A pipette's plunger needs a second stop that the thumb feels clearly but can push through by 2.5 mm, and this part is that stop. A spring, 7.5 mm outside and 5.9 mm inside, holds it up against the ceiling of a bore, with 12 N at rest and 18 N when pushed down; the bore is 9.65 mm wide at the ceiling and opens slightly downward. The plunger rod comes through a 3.7 mm hole in the ceiling and lands with a round face 2.8 mm across, while the piston's 2 mm tail pin runs through the part and has to be guided by it; the piston's 5.3 mm head can rise to 3.1 mm below the ceiling. Plan for 60,000 a year, hundreds of strokes a day and steam at 121 °C.

The rod's face is only 2.8 mm across and the tail pin takes its middle, so a narrow ring is left to land on. With a 2.1 mm bore that ring has 2.7 mm², and 18 N gives under 7 MPa. PPS-GF40 bears that stroke after stroke, and keeps its size in steam.

The disc is 9.5 mm across, which leaves 0.075 mm a side at the ceiling, so it moves down without catching. It is 1 mm thick. The spring presses close to the hub, so the rim hardly bends.

Below it a hub of 5.7 mm centres the spring. The hub also lengthens the bore to 2.5 mm, which guides the tail better than the disc alone. At 1.5 mm high it ends 0.6 mm above the piston's highest position.

The shape is round and open to both sides, so it is moulded without slides. The gate is on the hub's free end, away from the rim and the landing face.

CAD program (CadQuery, mm):

```python
"""Stop disc. Z = 0 is the disc's underside, 1 mm below the bore's ceiling at rest; the hub points down."""

import cadquery as cq

DRAFT = 0.6
PLAY = 0.1
GUIDE_D = 9.6
DISC_T, DISC_HUB_D, DISC_HUB_H = 1, 5.7, 1.5  # the second stop, which also guides the piston's tail
TAIL_PIN_D = 2

disc = (
    cq.Workplane("XY")
    .circle((GUIDE_D - PLAY) / 2)
    .extrude(DISC_T)
)
hub = (
    cq.Workplane("XY")
    .circle(DISC_HUB_D / 2)
    .extrude(-DISC_HUB_H, taper=DRAFT)
)
tail_hole = (
    cq.Workplane("XY", origin=(0, 0, -DISC_HUB_H))
    .circle((TAIL_PIN_D + PLAY) / 2)
    .extrude(DISC_HUB_H + DISC_T)
)

result = disc.union(hub).cut(tail_hole)
```
